Design the cover over the power connections at a drone's tail, 300 a year. It keeps off rain, hose jets and fingers. The battery beside it is lifted straight up at each landing.

Datum: craft's centre line at the frame's top; x aft, y across, z up.
- The frame's top is at z = 0: a cross beam from x = 280 to 305, out to y ±160, and outboard of it corner blocks that reach aft to x = 338. Between these blocks and the deck, and ahead of the beam between block and battery, it is open from below.
- Behind the beam a deck, underside at z = -46, reaches y ±143, narrowing to ±97 at x = 428. From x = 311 to 351 its sides are turned up to z = -4, at y ±147. Live parts on it reach z = -11.
- Fixings from above: M5 threads at x 302, y ±173, z 0; M4 pillars at x 382, y ±136, z 1.
- Battery: x 152 to 272, y ±131; its plug goes on to x = 338, y ±52.
- Round the plug's socket lies a flange to x = 350, y ±68, with a foam seal whose top should be pressed to z = 5.

It stands in full sun all season.

Sun and water decide the material: ASA keeps its colour and toughness outdoors without paint. The cover is a moulded shell with 2.2 mm walls and rounded edges, drafted by 1° in the screw wells, by 0.5° on each face of the inner walls and by about 2° or more elsewhere. One strip has no draft: the aft face of the raised middle stands upright over some 2 mm of height, and must lean by 2° too before the mould is made.

Its rim steps. Forward it rests on the frame at z = 0, and aft of x = 352 it drops to z = -46, level with the deck's underside, so that jets from the side meet a wall.

With this rim alone, jets and fingers would still get in toward the live parts on both sides: between corner block and deck, and again ahead of the beam, the cover is open underneath, over 30 mm wide, and the front edge of the drop would lean to x = 360 at its foot, 9 mm behind the end of the deck's turned-up side. So an inner wall hangs from the roof on each side. It carries the drop on forward along y = 151, down to z = -46 and 3 mm outside the deck's side. At the beam it steps up and stands on it, and at x = 298 it turns in to the notch, where it stands on the flange's foam. Gaps of 1 to 3 mm remain behind the beam and beside the flange: no finger fits them, and of a jet only a thin sheet.

The mould's core shapes both faces of these walls, which are up to 70 mm deep. With 2° on each face their roots would be 6.5 mm thick; with 0.5° they grow from 1.6 mm at the foot to 2.9 mm at the roof. That is 1.3 times the roof's own 2.2 mm, so a clear sink line will show there. The core is split along them, so that the deep slots can be polished and vented.

A notch lets the battery and its plug rise freely. It leaves 5 mm on each side of the battery and 4 mm behind it, and widens upward. Where the notch crosses the socket's flange, its walls are cut off at z = 5 and stand on the foam, which closes the gap there to the live parts.

Four screws hold it, in wells sunk from the top. Each well's floor rests directly on its thread or pillar, so tightening a screw doesn't bend the shell.

The model, in CadQuery, which still lacks the upright strip's lean:

```python
"""Tail cover. X and Y are the brief's; Z is measured from the ground, so the frame's top (the brief's z = 0) lies at 617."""

import math
import cadquery as cq

ARM_Z = 585
CORNERS = [(1, -1), (1, 1), (-1, 1), (-1, -1)]
RAIL_W = 25
RAIL_H = 64
BEAM_X = 292.5
BEAM_IN = BEAM_X - RAIL_W / 2
FRAME_TOP, FRAME_BOTTOM = ARM_Z + RAIL_H / 2, ARM_Z - RAIL_H / 2
LEG_TOP = (284, 191, FRAME_BOTTOM)
SOCKET_SCREW_Y = 26
SHEET_T = 2
COVER_WALL, COVER_EDGE, COVER_DRAFT, COVER_Z, LEDGE_Z, SKIRT_Y, SKIRT_X = 2.2, 4, 2, 571, 641, 152, 352
WING = [(0, 201), (326, 201), (346, 171), (346, 0)]
POST_TOP = 686
TAIL_PLAN = [(300, SKIRT_Y), (398, SKIRT_Y), (434, 100), (434, 0)]
DECK_Z = 571
TAIL_POST = (382, 136)
PILLAR_L = 45
DRIP_X = 350
DRIP_Y = 68
DRIP_T = 3
FOAM_SET = 2
COVE, SHOULDER, WELL_FLOOR = 1.2, 3, 0.6  # where moulded walls meet: the radius in the corner, on its other side, and round a screw's head
INNER_OUT, INNER_IN, INNER_DRAFT = (296.6, 153.2), (298.4, 150.6), 0.5  # the inner walls: their outer corner above the roof, their inner corner at the foot
UP, DOWN = cq.Vector(0, 0, 1), cq.Vector(0, 0, -1)


def sin(angle):
    return math.sin(math.radians(angle))


def cos(angle):
    return math.cos(math.radians(angle))


def tan(angle):
    return math.tan(math.radians(angle))


def outline(points):
    """A wire through (x, y) corners; a third number rounds that corner."""
    turning = sum(a[0] * b[1] - a[1] * b[0] for a, b in zip(points, [*points[1:], points[0]]))
    corners = [cq.Vector(p[0], p[1], 0) for p in points][:: 1 if turning > 0 else -1]
    face = cq.Face.makeFromWires(cq.Wire.makePolygon(corners, close=True))
    for x, y, radius in (p for p in points if len(p) > 2):
        at = cq.Vector(x, y, 0)
        face = face.fillet2D(radius, [min(face.Vertices(), key=lambda v: (v.Center() - at).Length)])
    return face.outerWire()


def both_sides(half):
    """An outline from its half with y >= 0."""
    return [*half, *[(p[0], -p[1], *p[2:]) for p in reversed(half) if p[1]]]


def tapered(wire, z0, z1, draft):
    """A drafted prism that narrows from z0 to z1."""
    end = wire.offset2D(-abs(z1 - z0) * tan(draft), "intersection")[0]
    return cq.Workplane(obj=cq.Solid.makeLoft([wire.translate(cq.Vector(0, 0, z0)), end.translate(cq.Vector(0, 0, z1))], True))


def across(wire, reach):
    """A prism on an (x, z) outline that reaches equally far to both sides."""
    side = wire.moved(cq.Location((0, reach, 0), (1, 0, 0), 90))
    return cq.Workplane(obj=cq.Solid.extrudeLinear(side, [], cq.Vector(0, -2 * reach, 0)))


def oblong(x, y, length, width):
    """The corners of a rectangle about (x, y)."""
    return [(x + sx * length / 2, y + sy * width / 2) for sx, sy in CORNERS]


def walls(plan, z, lean=0):
    """Facets on the edges of a half plan at height z, leaning inward as they rise."""
    inside = cq.Vector(sum(p[0] for p in plan) / len(plan), 0, 0)
    for a, b in zip(plan, plan[1:]):
        out = cq.Vector(b[1] - a[1], a[0] - b[0], 0).normalized()
        out = out * math.copysign(1, out.dot(cq.Vector(*a, 0) - inside))
        yield cq.Vector(*a, z), out * cos(lean) + cq.Vector(0, 0, sin(lean))


def facet(a, b, c):
    """A facet of the side with y > 0 through three points."""
    normal = (cq.Vector(*b) - cq.Vector(*a)).cross(cq.Vector(*c) - cq.Vector(*a)).normalized()
    return cq.Vector(*a), normal * math.copysign(1, normal.y)


def chamfered(a, b):
    """A facet of the side with y > 0 that runs along X through two (y, z) points."""
    return facet((0, *a), (1, *a), (0, *b))


def beyond(at, way):
    """All that lies beyond a plane, for cutting."""
    return cq.Solid.makeCylinder(1000, 1000, at, way)


def faceted(side, facets, edge, inset):
    """A convex, symmetric body: its (x, z) side outline, sliced by facets, with blended edges; inset gives the room behind a wall."""
    core = across(outline(side).offset2D(-edge, "intersection")[0], 300)
    for point, normal in facets:
        for hand in (1, -1) if abs(normal.y) > 1e-6 else (1,):
            at = point - normal * edge
            core = core.cut(beyond(cq.Vector(at.x, hand * at.y, at.z), cq.Vector(normal.x, hand * normal.y, normal.z)))
    layer = core.solids().val().shell([], edge - inset)
    skin = max(layer.Shells(), key=lambda shell: shell.Area())
    return cq.Workplane(obj=cq.Solid.makeSolid(skin))


def blends(inset):
    """The radii at a body's hollow and proud edges; those of the room behind its wall are the other way round."""
    return (SHOULDER, COVE) if inset else (COVE, SHOULDER)


def seams(body, *parts):
    """The edges of a body that none of its parts had: those where the parts meet."""
    before = cq.Compound.makeCompound([edge for part in parts for edge in part.edges().vals()])

    def is_new(edge):
        points = [edge.positionAt(t).toTuple() for t in (0.3, 0.5, 0.7)]
        return all(cq.Vertex.makeVertex(*p).distance(before) > 1e-3 for p in points)

    return body.edges().filter(is_new)


def blended(body, part, radius):
    """The body with a part added and the edges between them rounded."""
    return seams(body.union(part), body, part).fillet(radius)


def boss(x, y, length, width, corner, z0, z1, draft, radius):
    """A drafted prism that rises from z0 to z1, with a rounded top edge."""
    return (
        cq.Workplane("XY", origin=(x, y, z0))
        .placeSketch(cq.Sketch().rect(length, width).vertices().fillet(corner))
        .extrude(z1 - z0, taper=draft)
        .faces(">Z")
        .edges()
        .fillet(radius)
    )


def well(body, at, d, depth, inset, draft=1):
    """The body with a screw's well with a rounded mouth and floor, or without the room that its wall takes."""
    radius, length = d / 2 + inset, depth + inset
    pin = cq.Workplane(obj=cq.Solid.makeCone(radius, radius - length * tan(draft), length, cq.Vector(*at), DOWN))
    if not inset:
        pin = pin.edges("<Z").fillet(WELL_FLOOR)
    return seams(body.cut(pin), body, pin).fillet(COVE)


LEG_SCREWS = [(LEG_TOP[0] + s * SOCKET_SCREW_Y * cos(45), LEG_TOP[1] - s * SOCKET_SCREW_Y * sin(45)) for s in (1, -1)]
PILLAR_TOP = DECK_Z + SHEET_T + PILLAR_L
WING_X = 243
CROWN, CROWN_Y = [(250, 560), (250, 673), (340, 673, 200), (408, 652, 50), (429, 634), (429, 560)], 116
NOTCH = [(150, 136), (276, 136, 2), (276, 62, 6), (344, 62, 2), (344, 0)]
PAD = (284, 312, 660)


def cover_wells():
    """Screw wells: x, y, the height that they stand on, screw size."""
    return [(x, hand * y, z, d) for (x, y), z, d in ((LEG_SCREWS[0], FRAME_TOP, 5), (TAIL_POST, PILLAR_TOP, 4)) for hand in (1, -1)]


def cover_body(inset=0):
    """The outside of the cover down to its parting, or the room under it."""
    low, nose = COVER_Z - 20, TAIL_PLAN[-1][0]
    skirt = faceted([(310, low), (310, LEDGE_Z - 2), (350, LEDGE_Z - 2), (nose + 10, LEDGE_Z - 14), (nose + 10, low)],
                    [*walls(TAIL_PLAN, COVER_Z, COVER_DRAFT), chamfered((SKIRT_Y, LEDGE_Z - 18), (SKIRT_Y - 28, LEDGE_Z - 3))], COVER_EDGE, inset)
    wing = faceted([(WING_X - 2, low), (WING_X + 1, LEDGE_Z + 2), (360, LEDGE_Z + 2), (360, low)],
                   [*walls(WING, FRAME_TOP, COVER_DRAFT + 1), chamfered((201, LEDGE_Z - 6), (180, LEDGE_Z + 2))], COVER_EDGE, inset)
    crown = faceted(CROWN, [*walls([(nose - 32, 130), (nose - 4, 92)], COVER_Z, COVER_DRAFT),
                            chamfered((CROWN_Y + 10, LEDGE_Z - 10), (CROWN_Y, 689))], COVER_EDGE, inset)
    below, (hollow, proud) = beyond(cq.Vector(0, 0, COVER_Z - bool(inset)), DOWN), blends(inset)
    body = skirt.cut(below)
    for bulge, radius in ((wing, hollow + 0.5), (crown, hollow)):
        body = blended(body, bulge.cut(below), radius)
    start, end, top = PAD
    pad = boss((start + end) / 2, 0, end - start - 2 * inset, 2 * (CROWN_Y + 12 - inset), 5, LEDGE_Z - 10, top - inset, 4, COVE)
    body = blended(body, pad, hollow)
    notch = tapered(outline(both_sides(NOTCH)).offset2D(inset + 3, "intersection")[0], POST_TOP + 14, COVER_Z - 2, COVER_DRAFT)
    body = seams(body.cut(notch), body, notch).filter(lambda edge: edge.positionAt(0.5).z > COVER_Z + 1).fillet(proud)
    for x, y, z, d in cover_wells():
        body = well(body, (x, y, LEDGE_Z + 4), 2 * d + 2, LEDGE_Z + 4 - z - COVER_WALL, inset)
    return body


def inner_walls():
    """A wall across the beam and one along each side of the deck, taller than the cover. The core shapes both faces, so they thin downward."""
    low = COVER_Z - 3
    outer = tapered(outline(both_sides([INNER_OUT, (SKIRT_X, INNER_OUT[1])])), POST_TOP, low, INNER_DRAFT)
    inner = tapered(outline(both_sides([INNER_IN, (SKIRT_X + 8, INNER_IN[1])])), low - 1, POST_TOP + 1, INNER_DRAFT)
    return outer.cut(inner)


def room_inside():
    """The room under the cover, parted by the inner walls."""
    return cover_body(COVER_WALL).cut(inner_walls())


def over_frame():
    """The room of the frame under a cover's wings. Behind the beam it spares the inner walls and the sides of the drop."""
    start, end = BEAM_X + RAIL_W / 2 + 1, SKIRT_X + 18
    room = across(outline([(150, COVER_Z - 2), (SKIRT_X + 8, COVER_Z - 2), (SKIRT_X, FRAME_TOP, 4), (150, FRAME_TOP)]), 250)
    for hand in (1, -1):
        room = room.cut(tapered(outline(oblong((start + end) / 2, hand * (SKIRT_Y - 5), end - start, 15)), FRAME_TOP + 1, COVER_Z - 3, COVER_DRAFT))
    return room


def over_flange():
    """The walls of the battery's notch stand on the seal of the socket's flange."""
    return tapered(outline(oblong((BEAM_IN + DRIP_X) / 2, 0, DRIP_X - BEAM_IN + 2, 2 * DRIP_Y + 2)), FRAME_TOP - 1, FRAME_TOP + DRIP_T + FOAM_SET, 4)


def cover_shell():
    shell = cover_body().cut(room_inside()).cut(over_frame())
    for x, y, z, d in cover_wells():
        shell = shell.cut(cq.Solid.makeCylinder((d + 0.5) / 2, COVER_WALL + 2, cq.Vector(x, y, z - 1), UP))
    return shell


def make_tail_cover():
    half = cover_shell().cut(over_flange()).cut(beyond(cq.Vector(0, 0, 0), cq.Vector(0, 1, 0)))
    return half.mirror("XZ", union=True)


result = make_tail_cover()
```
